- Closes the gap where a drone's arm tube leaves its plastic body shell. Datum: the shell's outer face, on the tube's axis.
- Tube: 40 mm outside, smooth, square to the face. It is pushed in from outside after this part is in place.
- Shell: 45 mm hole in a 2.5 mm wall.
- The tube is clamped further in, so no thrust load comes here, only vibration and small sideways movement.
- Keeps out dust, rinsing water and crop-spray drift, in full sun.
- 2,000 a year.

The job is sealing and damping, not support. EPDM stands sun, water and vibration, and a simple ring can be pressed in a two-part mould that parts at its shoulder.

The bore is about 39.2 mm, so it grips the 40 mm tube all round. Its outer mouth opens to 41 mm, because the tube enters from that side and would otherwise catch the lip and roll it inward.

A 45 mm plug reaches 5 mm into the shell, past the 2.5 mm wall, and narrows at its end to find the hole. A 50 mm shoulder stops it at the outer face and covers the hole's edge. The collar stands 8 mm out, with a 2 mm rounded rim.

The model, in CadQuery:

```python
"""Arm grommet."""

import cadquery as cq

ARM_HOLE = 45
TUBE_D = 40
GROMMET_D, GROMMET_OUT = 50, 8

r = TUBE_D / 2
grommet = (
    cq.Workplane("XZ")
    .polyline([
        (r - 0.4, -5),
        (ARM_HOLE / 2 - 0.6, -5),
        (ARM_HOLE / 2, -4),
        (ARM_HOLE / 2, 0),
        (GROMMET_D / 2, 0),
        (GROMMET_D / 2 - 0.3, GROMMET_OUT),
        (r + 0.5, GROMMET_OUT),
        (r - 0.45, GROMMET_OUT - 1),
    ])
    .close()
    .revolve(360, (0, 0, 0), (0, 1, 0))
    .faces(">Z")
    .edges(cq.selectors.RadiusNthSelector(-1))
    .fillet(2)
)

result = grommet
```
